When a disk drive stops, eight steel lift tabs must slide off its four disks onto this part and stay there through a 300 g knock, without the heads striking each other. Take the pivot axis as origin, x along the parked arm, and heights from a seat on the base, positive away from the cover: the disks (95 mm across, 1.27 thick) are centred at x 33.7, y -46.3 with their middles at -6.15, -2.55, 1.05 and 4.65; the parked tabs, 0.15 mm tall, end at x 58, y 0 and press with about 11 mN each, and the facing heads hang 1.6 mm apart at x 51.5. The seat has an M2 thread at (62.5, 1) and a 1.6 mm hole, 2 mm deep, at (61.5, 6). We build 2,000,000 drives a year, for 5 to 60 °C, and wear dust would ruin the disks.

Steel tabs rub here at every stop, so the material is acetal, which slides well and sheds little. One moulding carries all four fingers, which fixes their spacing.

Each finger starts level with the disk's faces, 0.4 mm off its edge. It climbs 0.78 mm in 2.1 mm, about 20°, then drops to a rest at 0.55 mm. The 0.23 mm crest keeps the tabs from creeping back.

Over the rest, roofs leave 0.33 mm for the 0.15 mm tabs, so a knock can't throw them off. Limiters reach in to x 50.6, past the heads. They are 1 mm thick at the root and stand in the 1.6 mm between facing heads, which then can't clap together.

Acetal creeps under a screw, so a grooved steel bush, moulded into the 2 mm foot, takes the clamping force. A 1.5 mm peg in the second hole stops the part turning. Fingers, roofs and limiters all run along x, so one pull of the mould frees them.

The model, in FreeCAD:

```python
"""Ramp. A finger at each disk's edge lifts two tabs over a crest onto their rest. There roofs trap the tabs, and limiters stand between
the sliders. A bush takes the screw's load, and a peg stops it turning. x and y are the brief's, but the seat lies at z = 10.7, so the brief's heights are z - 10.7."""

import math

import FreeCAD as App
import Part
from FreeCAD import Vector

DISKS = 4
DISK_T = 1.27
DISK_PITCH = 3.6
FIRST_DISK_Z = 4.55
DISK_Z = [FIRST_DISK_Z + k * DISK_PITCH for k in range(DISKS)]
PEG_D = 1.5
PEG_H = 1.4
HEAD_X = 51.5
RAMP_X, RAMP_SEAT_Z, RAMP_FOOT_T, RAMP_FOOT_R, RAMP_SCREW, RAMP_PEG = (57, 58.4, 59.4), 10.7, 2, 3.3, (62.5, 1), (61.5, 6)
RAMP_LIFT = [(-4.5, 0), (-2.4, 0.78), (-1.6, 0.78), (-0.9, 0.55), (1.2, 0.55), (3.2, 0.05)]  # y and height over the disk: nose, crest, rest, lead-in
REST_Y, ROOF_H, OUTER_ROOF_T, LIMITER_T = (-0.7, 1.2), 0.88, 0.35, 1
BUSH_D, RAMP_BUSH = 4.6, (*RAMP_SCREW, RAMP_SEAT_Z - RAMP_FOOT_T)


def make_ramp_bush():
    """Moulded into the ramp, which fills its groove."""
    r = BUSH_D / 2
    waist = Part.makeCylinder(r - 0.4, RAMP_FOOT_T)
    ends = [Part.makeCylinder(r, 0.6, Vector(0, 0, z)) for z in (0, RAMP_FOOT_T - 0.6)]
    return waist.multiFuse(ends).removeSplitter()


(first, _), (last, _), (x, y) = RAMP_LIFT[0], RAMP_LIFT[-1], RAMP_SCREW
slot, width, middle = DISK_T / 2 + ROOF_H, REST_Y[1] - REST_Y[0], sum(REST_Y) / 2
low, high = DISK_Z[0] - slot - OUTER_ROOF_T, DISK_Z[-1] + slot + OUTER_ROOF_T
depth = RAMP_X[1] - RAMP_X[0]

wall = Part.makeBox(RAMP_X[2] - RAMP_X[1], last - first, high - low, Vector(RAMP_X[1], first, low))

slots = [Part.makeBox(depth, 2 * width, 2 * slot, Vector(RAMP_X[0], -width, z - slot)) for z in DISK_Z]
roofs = Part.makeBox(depth, width, high - low, Vector(RAMP_X[0], REST_Y[0], low)).cut(slots)
outline = [(y, -DISK_T / 2 - h) for y, h in RAMP_LIFT] + [(y, DISK_T / 2 + h) for y, h in RAMP_LIFT[::-1]]
finger = Part.Face(Part.makePolygon([Vector(RAMP_X[0], *p) for p in outline + outline[:1]])).extrude(Vector(depth, 0, 0))

reach = RAMP_X[0] - (HEAD_X - 0.9)
half_y, half_z = width / 2 - 0.3, LIMITER_T / 2 - 0.3
corners = [(-half_y, -half_z), (half_y, -half_z), (half_y, half_z), (-half_y, half_z), (-half_y, -half_z)]
core = Part.makePolygon([Vector(RAMP_X[0], middle + dy, dz) for dy, dz in corners])
root = core.makeOffset2D(0.3).Wires[0]
tip = core.makeOffset2D(0.3 - reach * math.tan(math.radians(0.6))).Wires[0].translated(Vector(-reach, 0, 0))
limiter = Part.makeLoft([root, tip], True, True)

foot_z = RAMP_SEAT_Z - RAMP_FOOT_T
start = Vector(RAMP_X[1], y - RAMP_FOOT_R, foot_z)
arc_start = Vector(x, y - RAMP_FOOT_R, foot_z)
arc_end = Vector(x, y + RAMP_FOOT_R, foot_z)
foot_outline = Part.Wire(
    [
        Part.LineSegment(start, arc_start).toShape(),
        Part.Arc(arc_start, Vector(x + RAMP_FOOT_R, y, foot_z), arc_end).toShape(),
        *Part.makePolygon(
            [arc_end, Vector(x, RAMP_PEG[1] + 1.5, foot_z), Vector(RAMP_X[1], RAMP_PEG[1] + 1.5, foot_z), start]
        ).Edges,
    ]
)
foot = Part.Face(foot_outline).extrude(Vector(0, 0, RAMP_FOOT_T))

peg = Part.makeCylinder(PEG_D / 2, PEG_H, Vector(*RAMP_PEG, RAMP_SEAT_Z))
peg = peg.makeFillet(0.3, [e for e in peg.Edges if e.BoundBox.ZMin > RAMP_SEAT_Z + PEG_H / 2])

fingers = [finger.translated(Vector(0, 0, z)) for z in DISK_Z]
limiters = [limiter.translated(Vector(0, 0, z)) for z in DISK_Z]
ramp = wall.multiFuse([*roofs.Solids, *fingers, *limiters, foot, peg])

result = ramp.cut(make_ramp_bush().translated(Vector(*RAMP_BUSH))).removeSplitter()
Part.show(result)
```
